Between the two decks of our transfer switch is a 20 mm gap in which a large gear turns. Please design the strip that closes this gap above the gear; the same strip, turned over, closes it below. That makes 1,000 a year.

Heights are from the gear's axis. Both decks have a groove facing the gap, centred at 94 mm, 2.4 mm high and 1.4 mm deep. At mid-length a tab projects 4 mm from each deck into the gap; it is 26 mm wide and lies between 97.5 and 99.5 mm. The neighbours at the two ends stand 85 mm apart and are fitted later.

The gear reaches 74 mm, and leads tied beside it need the room up to 88 mm. Outside, stay within 100 mm, the face of the decks. The strip is put in place before the second deck closes on it. It carries no load but a finger's push, and sits beside 400 V gear in rooms up to 40 °C.

A strip that must close a gap, stay put and insulate can be a simple moulding. I use flame-retardant polycarbonate, which hardly swells in damp, so small clearances stay as they are.

It is a shallow trough, open toward the gear, from 93 to 99.5 mm. Roof and long sides are 2 mm thick. Along its foot a tongue stands out 1.2 mm on each side and lies in the decks' grooves, so the strip can neither lift nor drop once the decks are together and needs no screws.

Until the neighbours are in place, the tongues alone would let it slide lengthwise. Two notches in the roof, 26.4 mm long and 4.2 mm deep, therefore fit round the decks' tabs with 0.2 mm to spare, and the tabs fill the openings. The length is 84.8 mm, 0.2 mm less than the space.

The tongues are at the open edge and all walls taper away from it, so the mould opens straight, without slides. The gate is on a tongue, where the groove hides it.

CAD program (CadQuery, mm):

```python
"""Wheel cover. Between the decks, whose tabs keep it from sliding."""

import cadquery as cq

DRAFT = 0.5
ROOT_R = 0.8  # inside corners of mouldings and castings
FIT = 0.2
MECH_W = 85
DECK_H = 200
DECK_GAP = 20
COVER_T = 2
TONGUE_Z = 94
GAP_COVER_Z = DECK_H / 2 - 0.5
DECK_TAB = (26, 4)


def gap_cover(width):
    """Closes the gap between the decks; its tongues lie in grooves of both."""
    foot, top, length = TONGUE_Z - COVER_T / 2, GAP_COVER_Z, width - FIT
    base = cq.Workplane("XY", origin=(0, 0, foot))
    tongues = base.rect(length, DECK_GAP + 2.4).extrude(COVER_T, taper=2 * DRAFT)
    body = base.rect(length, DECK_GAP).extrude(top - foot, taper=2 * DRAFT)
    outline = cq.Sketch().rect(length - 1.3 * COVER_T, DECK_GAP - 2 * COVER_T).vertices().fillet(1.2).reset()
    cavity = (
        base.placeSketch(outline)
        .extrude(top - COVER_T - foot, taper=2 * DRAFT)
        .faces(">Z")
        .edges()
        .fillet(ROOT_R)
    )
    return tongues.union(body).cut(cavity)


def tab_notches():
    outline = cq.Sketch().rect(DECK_TAB[0] + 2 * FIT, 2 * (DECK_TAB[1] + FIT)).vertices().fillet(0.5).reset()
    return (
        cq.Workplane("XY", origin=(0, 0, GAP_COVER_Z - COVER_T - FIT))
        .pushPoints([(0, -DECK_GAP / 2), (0, DECK_GAP / 2)])
        .placeSketch(outline)
        .extrude(COVER_T + FIT, taper=-3)
    )


result = gap_cover(MECH_W).cut(tab_notches())
```
